At both ends of a servo motor's stator the coils must turn round the teeth without touching iron, and their wire ends need somewhere to go. From the axis, the twelve teeth are 10 mm wide and free from 34 to 52 mm, with 3 mm holes at 55 on their centre lines; the stator's bore is 64 mm across and the housing 118. Each coil is 3.1 mm thick at its inner end and grows outward at 14 degrees, over 16.6 mm. PET liners 0.25 mm thick keep it off the iron in the slots, and stand 2.5 mm out of the core at each end, close against the teeth's flanks and the slots' floors.

At the rear end, 24 pins of 1.2 mm stand 55 mm out along the teeth, 6 mm to each side, and a circuit board lies 13 mm off the core. A needle winds 0.68 mm wire under tension. The varnished winding runs hot at 200 V. We build 20,000 motors a year.

One ring for all twelve teeth replaces twelve loose caps, and the same ring serves both ends, so one mould is enough. It is PBT with 30% glass, flame-rated, parted on the face that lies on the core.

Over each tooth is a saddle 4 mm high with 1.5 mm edges, so the wire bends gently. It is hollow underneath, with about 1.8 mm of wall, to mould evenly. The coil stands 4 + 3.1 = 7.1 mm high at its inner end and 11.2 at its outer end. The inner walls are therefore 8 high and the outer wall 11.5, which holds the turns between them. The inner walls start 32.5 mm from the axis, clear of the bore.

Twelve pillars, 13 high, carry the board 1.8 mm above the coils. Beside them, 24 posts have 1.1 mm holes that grip the pins. Three pegs, 3.08 in 3.0 holes, hold the ring for winding.

The model, in build123d:

```python
"""Tooth insulator."""

import functools
import math
from build123d import *

STANDING, HANGING = (Align.CENTER, Align.CENTER, Align.MIN), (Align.CENTER, Align.CENTER, Align.MAX)
SHEET = 0.5
SLOTS = 12
TOOTH_W = 10
SHOE_BACK = 34
TOOTH_ROOT = 52
PEG_AT, PEG_D, PEG_L, PEGS, PEG_GRIP = 55, 3, 3, 3, 0.08
SADDLE_H, SADDLE_R = 4, 1.5
INNER_WALL, OUTER_WALL = (1.5, 14, 8), (2, 11.5)  # thick, wide and high; thick and high
PILLAR_H = 13
PIN_AT = (PEG_AT, 6)
PIN_D = 1.2
PIN_IN = 4
POST_D = 3.6
POST_H = 10
PIN_GRIP = 0.1


def polar(r, angle):
    return r * math.cos(math.radians(angle)), r * math.sin(math.radians(angle))


def turned(points, angle):
    """Points (x, y[, radius]) turned about the origin."""
    c, s = polar(1, angle)
    return [(p[0] * c - p[1] * s, p[0] * s + p[1] * c, *p[2:]) for p in points]


def around(points, count):
    return [p for k in range(count) for p in turned(points, k * 360 / count)]


def slope(length, angle):
    return length * math.tan(math.radians(angle))


def outline(points, plane=Plane.XY):
    """A face from corners (x, y) or (x, y, radius)."""
    with BuildSketch(plane) as sketch:
        with BuildLine():
            FilletPolyline(*[p[:2] for p in points], radius=[p[2] if len(p) > 2 else 0 for p in points], close=True)
        make_face()
    face = sketch.sketch.face()
    return face if face.normal_at().dot(plane.z_dir) > 0 else -face


def section(points):
    """A half section (radius, z[, corner radius]), to revolve about Z."""
    return outline(points, Plane.XZ)


def level(z):
    return Plane.XY.offset(z)


def drafted(sketch, height, angle):
    """A level sketch raised by height, with walls that lean in by angle."""
    neutral = Plane((0, 0, sketch.face().center().Z), z_dir=(0, 0, math.copysign(1, height)))
    with BuildPart() as block:
        extrude(sketch.face(), abs(height), dir=neutral.z_dir)
        draft(block.faces().filter_by(Plane.XY, reverse=True), neutral, angle)
    return block.part


HALF_SLOT = 180 / SLOTS


def block(x0, x1, width, z=0, r=0.5):
    return outline([(x0, -width / 2, r), (x1, -width / 2, r), (x1, width / 2, r), (x0, width / 2, r)], level(z))


def twelve_sided(apothem):
    return outline(around([(apothem, slope(apothem, HALF_SLOT), 1)], SLOTS))


@functools.cache
def make_insulator():
    """One ring caps all the teeth at one end of the core, and is pressed into it by its pegs."""
    half, top = TOOTH_W / 2, TOOTH_W / 2 - slope(SADDLE_H, 1)
    posts = [(PIN_AT[0], side * PIN_AT[1]) for side in (-1, 1)]
    with BuildPart() as tooth:
        extrude(outline([(-half, 0), (half, 0), (top, SADDLE_H, SADDLE_R), (-top, SADDLE_H, SADDLE_R)], Plane.YZ.offset(SHOE_BACK - 0.5)), TOOTH_ROOT - SHOE_BACK + 1)
        add(drafted(block(SHOE_BACK + 1, TOOTH_ROOT - 1, TOOTH_W - 3.6, r=1), SADDLE_H - 1.8, 2), mode=Mode.SUBTRACT)
        add(drafted(block(SHOE_BACK - INNER_WALL[0], SHOE_BACK, INNER_WALL[1]), INNER_WALL[2], 1))
        with Locations((PEG_AT, 0)):
            Cone(POST_D / 2, POST_D / 2 - slope(PILLAR_H, 1), PILLAR_H, align=STANDING)
        with Locations(posts):
            Cone(POST_D / 2, POST_D / 2 - slope(POST_H, 1), POST_H, align=STANDING)
    peg = (PEG_D + PEG_GRIP) / 2
    with BuildPart() as insulator:
        add(drafted(twelve_sided(TOOTH_ROOT + OUTER_WALL[0]), OUTER_WALL[1], 1))
        add(drafted(twelve_sided(TOOTH_ROOT + 0.1), OUTER_WALL[1], -1), mode=Mode.SUBTRACT)
        with PolarLocations(0, SLOTS):
            add(tooth.part)
        with Locations(around([(*p, POST_H) for p in posts], SLOTS)):
            Cylinder((PIN_D - PIN_GRIP) / 2, PIN_IN, align=HANGING, mode=Mode.SUBTRACT)
        with PolarLocations(PEG_AT, PEGS):
            add(revolve(section([(0, 0), (peg, 0), (peg, SHEET - PEG_L), (peg - 0.4, -PEG_L), (0, -PEG_L)]), Axis.Z, mode=Mode.PRIVATE))
    return insulator.part


result = make_insulator()
```
